Please design the body that joins a welded-on sealing head to a two-ferrule tube grip. One end is a weld face. The head there has a 10.2 mm bore and is 14.9 mm across. A loose nut with a 15.5 mm bore must slide over the joint until its back is at least 4 mm past it.

At the other end the front ferrule has a 13.3 mm nose and a 15° taper to 15.6 mm. A 12.7 mm tube (12.83 at most) must stop 10.2 mm inward of that nose. The tube nut has a 3/4-20 UNEF thread. Its mouth starts 4.8 mm inward of the nose and moves in up to 2.9 mm more, remakes included.

The inside sees dry gas at 240 bar at room temperature, and high vacuum. It must also stand 315 °C, at a pressure lowered for the heat. A fitter holds the body with an inch spanner against 60 N·m. We need 10,000 a year.

The body is welded and wetted, so it is 316L, turned from hexagon bar and electropolished. The thread is 19.05 mm across, so 13/16 in (20.6 mm) is the first common inch hexagon that stands above it.

A 14.7 mm stub, 5.3 mm long, lets the loose nut pass. Its raised lip matches the head's 14.9 mm and feeds a weld without filler.

The ferrule seat is a 20° cone. Against a 15° taper the nose touches first, 2.5 mm inside the mouth, so the 12.9 mm socket is 12.7 mm deep to put the tube stop in place. The cone's mouth is rounded by 0.3 mm.

The hexagon ends 9.1 mm inward of the nose, beyond the nut's 7.7 mm reach. A 17.3 mm neck gives the thread room to run out and leaves a 2.2 mm wall: √3 × 24 × 17.3² / (17.3² − 12.9²) = 94 MPa at 240 bar. Socket, cone and thread are cut in one chucking to share an axis.

The part in OpenSCAD (millimetres):

```openscad
// Body, from the weld face (z = 0) to the mouth of the ferrule seat (z = 25.4).
// The front ferrule's nose touches at z = 22.9; inward is towards z = 0.

$fn = 96;

BORE = 10.2;  // gas passage of the 1/2 in face seal
EDGE = 0.2;  // broken edges
WELD_D = 14.9;  // raised lips, half on each piece, fused without filler
WELD_R = 3.5;
TUBE_THREAD = 19.05;
TUBE_BORE = 12.9;  // in socket, ferrules and nut: ASTM A269 tube is 12.83 at most
BODY_AF = 20.6;
BODY_L = 25.4;
BODY_BEVEL = 15;
STUB_D = 14.7;
STUB_L = 5.3;
HEX_END = 13.8;
NECK_D = 17.3;
NECK_END = 16.8;
NECK_R = 0.4;
SOCKET_L = 12.7;  // the tube stops 10.2 inward of the front ferrule's nose
SEAT_D = 15.1;  // cone for the front ferrule, with a rounded mouth
SEAT_ANGLE = 20;
SEAT_R = 0.3;
eps = 0.01;

// Length of a cone between two diameters, at an angle to the axis.
function taper(large_d, small_d, angle) = (large_d - small_d) / 2 / tan(angle);

function corners(af) = af / cos(30);

// Points of an arc about [x, z], both ends included.
function arc(x, z, r, start, end, steps = 12) =
    [for (i = [0:steps]) let (a = start + (end - start) * i / steps) [x + r * cos(a), z + r * sin(a)]];

// A length of hexagon bar, flats towards +x and -x.
module hexagon(af, length) {
    linear_extrude(length)
        rotate(30)
            circle(d = corners(af), $fn = 6);
}

// Half section of the turned part, with the hexagon's bevels.
module profile() {
    lead = taper(TUBE_THREAD, NECK_D, 45);
    face_d = BODY_AF - EDGE;
    bevel_d = corners(BODY_AF) + 1;
    drop = taper(bevel_d, face_d, 90 - BODY_BEVEL);
    weld_x = WELD_D / 2 - WELD_R;
    socket_z = BODY_L - SOCKET_L;

    polygon(concat(
        // weld lip and stub
        arc(weld_x, 0, WELD_R, 0, acos((STUB_D / 2 - weld_x) / WELD_R)),
        arc(STUB_D / 2 + NECK_R, STUB_L - NECK_R, NECK_R, 180, 90),
        // hexagon
        [
            [face_d / 2, STUB_L],
            [bevel_d / 2, STUB_L + drop],
            [bevel_d / 2, HEX_END - drop],
            [face_d / 2, HEX_END]
        ],
        // neck and thread
        arc(NECK_D / 2 + NECK_R, HEX_END + NECK_R, NECK_R, 270, 180),
        [
            [NECK_D / 2, NECK_END],
            [TUBE_THREAD / 2, NECK_END + lead],
            [TUBE_THREAD / 2, BODY_L - lead],
            [NECK_D / 2, BODY_L]
        ],
        // ferrule seat, socket and bore
        arc(SEAT_D / 2 + SEAT_R * tan(45 - SEAT_ANGLE / 2), BODY_L - SEAT_R, SEAT_R, 90, 180 - SEAT_ANGLE),
        [
            [TUBE_BORE / 2, BODY_L - taper(SEAT_D, TUBE_BORE, SEAT_ANGLE)],
            [TUBE_BORE / 2, socket_z],
            [BORE / 2 + EDGE, socket_z],
            [BORE / 2, socket_z - EDGE],
            [BORE / 2, 0]
        ]
    ));
}

module body() {
    intersection() {
        rotate_extrude()
            profile();
        translate([0, 0, -eps])
            hexagon(BODY_AF, BODY_L + 2 * eps);
    }
}

body();
```
